This rib stands out from a rail cart's side wall and gives a removable cover something to screw to. It also props the deck's edge.

Take x from the cart's middle and z from the floor. The wall's outer face is at x = 525 and runs from z = 100 up to the deck's underside at z = 398; the rib is welded to both. A long weld already runs along the corner where they meet. The cover's inner face is at x = 669. The cover is 6 thick and held by M6 x 20 sunk screws at z = 135 and z = 350, which must find their thread in the rib.

Loads are 4 kN down from the deck, spread over the rib's length, and about 90 N of cover weight. The cover comes off for battery service, in dust. Yearly need: 240.

A flat plate on edge does both jobs: 144 x 298, laser-cut from S235 and welded to wall and deck.

The screws set the thickness, not the load. At the wall, 4 kN at 72 mm makes 288 N m, under 2 MPa on a plate this deep. But M6 threads go into its outer edge. In 8 mm plate only 1 mm would stay on each side of the thread; 12 mm leaves 3.

The holes are 17 deep. A 20 mm screw through the 6 mm cover reaches 14 in, so it never bottoms. They are tapped after welding, with the cover as the jig, because welding would move holes made earlier.

Both upper corners are cut off by 15. The inner cut clears the long weld between wall and deck; the outer corner is cut alike.

CAD program (FreeCAD, mm):

```python
"""Cover rib, drawn flat about its middle plane: x from the cart's middle, y the height above the floor (the brief's z)."""

import FreeCAD as App
import Part
from FreeCAD import Vector

DECK_W = 1350
DECK_T = 12
DECK_Z = 410  # top of the steel deck
UNDER = DECK_Z - DECK_T
PLATE = 12
BOX_T = 6
BOX_SCREW_Z = (135, 350)
BOX_TAP = 17
WALL_X, WALL_Z = 525, 100  # outer face and lower edge of the side wall
SNIPE = 15


def outrigger(t):
    end = DECK_W / 2 - BOX_T
    outline = Part.makePolygon([
        Vector(WALL_X, WALL_Z, -t / 2),
        Vector(end, WALL_Z, -t / 2),
        Vector(end, UNDER - SNIPE, -t / 2),
        Vector(end - SNIPE, UNDER, -t / 2),
        Vector(WALL_X + SNIPE, UNDER, -t / 2),
        Vector(WALL_X, UNDER - SNIPE, -t / 2),
        Vector(WALL_X, WALL_Z, -t / 2),
    ])
    return Part.Face(outline).extrude(Vector(0, 0, t))


plate = outrigger(PLATE)
for z in BOX_SCREW_Z:
    # tapped M6
    plate = plate.cut(Part.makeCylinder(6 / 2, BOX_TAP, Vector(DECK_W / 2 - BOX_T, z, 0), Vector(-1, 0, 0)))

result = plate
Part.show(result)
```
